An underwater vehicle stands on the collars round two pairs of battery tubes. One leg joins each pair to the hull's saddle. Lengths (x) run aft from the hull's seam, heights (z) from the floor.

- Saddle: its underside at z 135, M3 bolts from above at x ±18.
- Tubes: 34 in diameter, axes at z 22, 24.5 either side of the leg. Two 8 mm acrylic collar plates hold them, centred at x -126 and 87, and are cemented to the leg between the tubes.
- A post for the battery cap's screw starts at x -145, z 22, with an M3 stud 10 long.
- Ballast shelf: two tabs, 12 x 5, undersides at z 52, x -50 and 16. Ties 3.6 wide hold its bar at x -66, -19 and 1.
- Cross rod: M3 screw at x -38, z 45.5.
- A 6 mm cable is tied on at x 42, z 45.
- Landing: 100 N under one tube, either side.
- 400 a year.

Landing on one tube decides the ends: 100 N at 24.5 from the leg's plane twists whatever carries the collar with 2,450 N mm. I use 8 mm acrylic, which cements to the collar, and make each tenon 20 high. The shear stress is then 2450 / (0.258 × 20 × 8²) = 7.4 MPa. No hole crosses a tenon within the collar, and its top runs into the leg by a 3 mm radius.

The leg is laser cut in one piece: a broad A with a window, arched underneath between two heels. Ahead of the front collar the tenon goes on as a nose to x -145, drilled 12 deep and tapped for the post.

The saddle bolts enter holes drilled from the top edge through to the window, 25 below, and meet nuts in pockets 10 below the top edge. Openings in the lower rail take the shelf's tabs, the ballast ties and the rod's screw. Two long slots lighten the rail, and the cable's tie passes through the rear one.

The part in CadQuery (millimetres):

```python
"""Leg. A tilted landing twists the tenons: they are tall, have no hole, and run into the leg by a radius.

It is drawn flat: x is aft from the hull's seam, y is the height over the floor, and z runs through the sheet.
"""

import cadquery as cq

SIDES = (-1, 1)  # ahead, aft
THICK_SHEET = 8
PLAY = 0.3  # tab in slot
M3_HOLE = 3.6
NUT_POCKET = (4.4, 5.8)
LEG_TOP = 135
LEG_FRONT = -122
LEG_REAR = 83
LEG_FOOT, LEG_TENON, TENON_RELIEF, LEG_HEEL, LEG_ARCH = 5.5, 20, 3, (18, 42), 14  # the tenons are flush with the heels
TENON_TOP = LEG_FOOT + LEG_TENON
SADDLE_BOLTS = 36
LEG = [
    (LEG_REAR, LEG_FOOT, 0), (LEG_REAR, 62, 45), (31, LEG_TOP, 3), (-48, LEG_TOP, 3), (LEG_FRONT, 71, 35), (LEG_FRONT, LEG_FOOT, 0),
    (LEG_FRONT + LEG_HEEL[0], LEG_FOOT, 20), (LEG_FRONT + LEG_HEEL[1], LEG_ARCH, 30), (LEG_REAR - LEG_HEEL[1], LEG_ARCH, 30), (LEG_REAR - LEG_HEEL[0], LEG_FOOT, 20),
]
LEG_WINDOW = [(58, 61, 6), (22, 110, 3), (-36, 110, 3), (-95, 61, 6)]
LEG_NUT_TOP, NOSE_L, NOSE_TIP, NOSE_THREAD = 125, 23, 9, 12
TUBE_Z = 22
SHELF_Z, SHELF_TABS, SHELF_TAB = 52, (-50, 16), 12
TIE_X = (-66, -19, 1)
TIE_SLOT_Z = 36
TIE_SLOT = 6
BRACE_X = -38
BRACE_Z = 45.5
LEG_SLOT, LEG_SLOTS = (34, 14), [(-94, 40), (48, 40)]


def rounded(corners):
    """A sheet through (x, y, corner radius) points."""
    sheet = cq.Workplane("XY").polyline([c[:2] for c in corners]).close().extrude(THICK_SHEET)
    for x, y, r in corners:
        if r:
            corner = cq.selectors.NearestToPointSelector((x, y, THICK_SHEET / 2))
            sheet = sheet.edges("|Z").edges(corner).fillet(r)
    return sheet


def at(*points):
    """Places on the sheet's plane."""
    return cq.Workplane("XY").pushPoints(points)


nose, chin = LEG_FRONT - NOSE_L, LEG_FRONT - THICK_SHEET
middle = THICK_SHEET / 2

leg = (
    rounded(LEG)
    .cut(at(*[(x, TENON_TOP + TENON_RELIEF) for x in (LEG_FRONT, LEG_REAR)]).circle(TENON_RELIEF).extrude(THICK_SHEET))
    .union(rounded([(LEG_FRONT, LEG_FOOT, 0), (LEG_FRONT, TENON_TOP, 0), (nose, TENON_TOP, 0), (nose, TENON_TOP - NOSE_TIP, 2), (chin, LEG_FOOT, 0)]))
    .union(cq.Workplane("XY", origin=(LEG_REAR, LEG_FOOT, 0)).box(THICK_SHEET, LEG_TENON, THICK_SHEET, centered=False))
    .cut(rounded(LEG_WINDOW))
    .cut(at(*[(s * SADDLE_BOLTS / 2, LEG_NUT_TOP - 6 / 2) for s in SIDES]).rect(NUT_POCKET[1], 6).extrude(THICK_SHEET))
    .cut(at(*[(x, SHELF_Z + NUT_POCKET[1] / 2) for x in SHELF_TABS]).rect(SHELF_TAB + PLAY, NUT_POCKET[1]).extrude(THICK_SHEET))
    .cut(at(*[(x, TIE_SLOT_Z) for x in TIE_X]).rect(TIE_SLOT, TIE_SLOT).extrude(THICK_SHEET))
    .cut(at(*LEG_SLOTS).slot2D(*LEG_SLOT).extrude(THICK_SHEET))
    .cut(at((BRACE_X, BRACE_Z)).circle(M3_HOLE / 2).extrude(THICK_SHEET))
)

# Drilled from the edges: saddle bolts, and M3 for the cap post
saddle_bolts = (
    cq.Workplane("XZ", origin=(0, LEG_TOP, middle))
    .pushPoints([(s * SADDLE_BOLTS / 2, 0) for s in SIDES])
    .circle(M3_HOLE / 2)
    .extrude(28)
)
cap_post = cq.Workplane("YZ", origin=(nose, TUBE_Z, middle)).circle(1.5).extrude(NOSE_THREAD)

result = leg.cut(saddle_bolts).cut(cap_post)
```
